A vacuum fitting on a glass chamber is held together by one nut, which I'd like you to design. It pulls a sleeve against the glass and keeps a hand-turned bleed ring in place.

Measure from the sleeve's outer end face, outward along the axis:

- The sleeve's end is an annulus from 16.4 to 21.1 mm diameter, with 0.3 mm chamfers. An O-ring sits inside it, round the stem.
- The stem is polypropylene, threaded M14 × 1.5. Thread starts at 0.5 mm and is full size to 8 mm. A 12 mm hose tip begins at 9 mm, and the hose needs all of it.
- The bleed ring has a 21 mm bore with 0.3 mm chamfers and a 27.5 mm outside. It ends 0.3 mm short of the sleeve's end. It must stay free to turn and easy to grip.

Assembly torque is 1 N m, by spanner. The plastics will creep, so the nut must be able to follow up later. It meets solvent vapour at 5 to 40 °C. Plan on 500 a year.

The nut clamps the sleeve but must only fence in the ring. A flat face does both, because the ring stops 0.3 mm short of it.

I turn it from PP bar, which suits the solvents and 500 a year, and mill the flats. At 25 mm diameter it overlaps the ring's end face by 1.7 mm all round, yet leaves the ring's grip 1.25 mm proud.

It is 8 mm long, so it ends with the full thread and 1 mm before the hose tip. The first 1.5 mm is relieved to 14.5 mm. Since the stem's thread starts 0.5 mm out, the nut can move in another 1 mm as parts creep.

That leaves 6.5 mm of thread, just over four turns. A torque of 1 N m gives about 1000 / (0.2 × 14) = 360 N. Over half the thread's cylinder, shear is 360 / (0.5 × π × 14 × 6.5) = 2.5 MPa.

Two flats, 22 mm apart, take a spanner on the outer 4.5 mm. The rim between them is rounded to 2 mm.

The model, in build123d:

```python
"""Retaining nut."""

from build123d import *

STEM_D = 14
NUT_D = 25
NUT_L = 8
NUT_R = 2
NUT_AF = 22
NUT_FLAT = 4.5
NUT_RELIEF, NUT_RECESS = 14.5, 1.5  # room to take up the nut
ON_BASE = (Align.CENTER, Align.CENTER, Align.MIN)

with BuildPart() as nut:
    Cylinder(NUT_D / 2, NUT_L, align=ON_BASE)
    fillet(nut.edges().sort_by(Axis.Z)[-1], NUT_R)
    Hole(STEM_D / 2)
    Cylinder(NUT_RELIEF / 2, NUT_RECESS, align=ON_BASE, mode=Mode.SUBTRACT)
    with BuildSketch(Plane.XY.offset(NUT_L)):
        Circle(NUT_D)
        Rectangle(NUT_AF, NUT_D + 1, mode=Mode.SUBTRACT)
    extrude(amount=-NUT_FLAT, mode=Mode.SUBTRACT)

result = nut.part
```
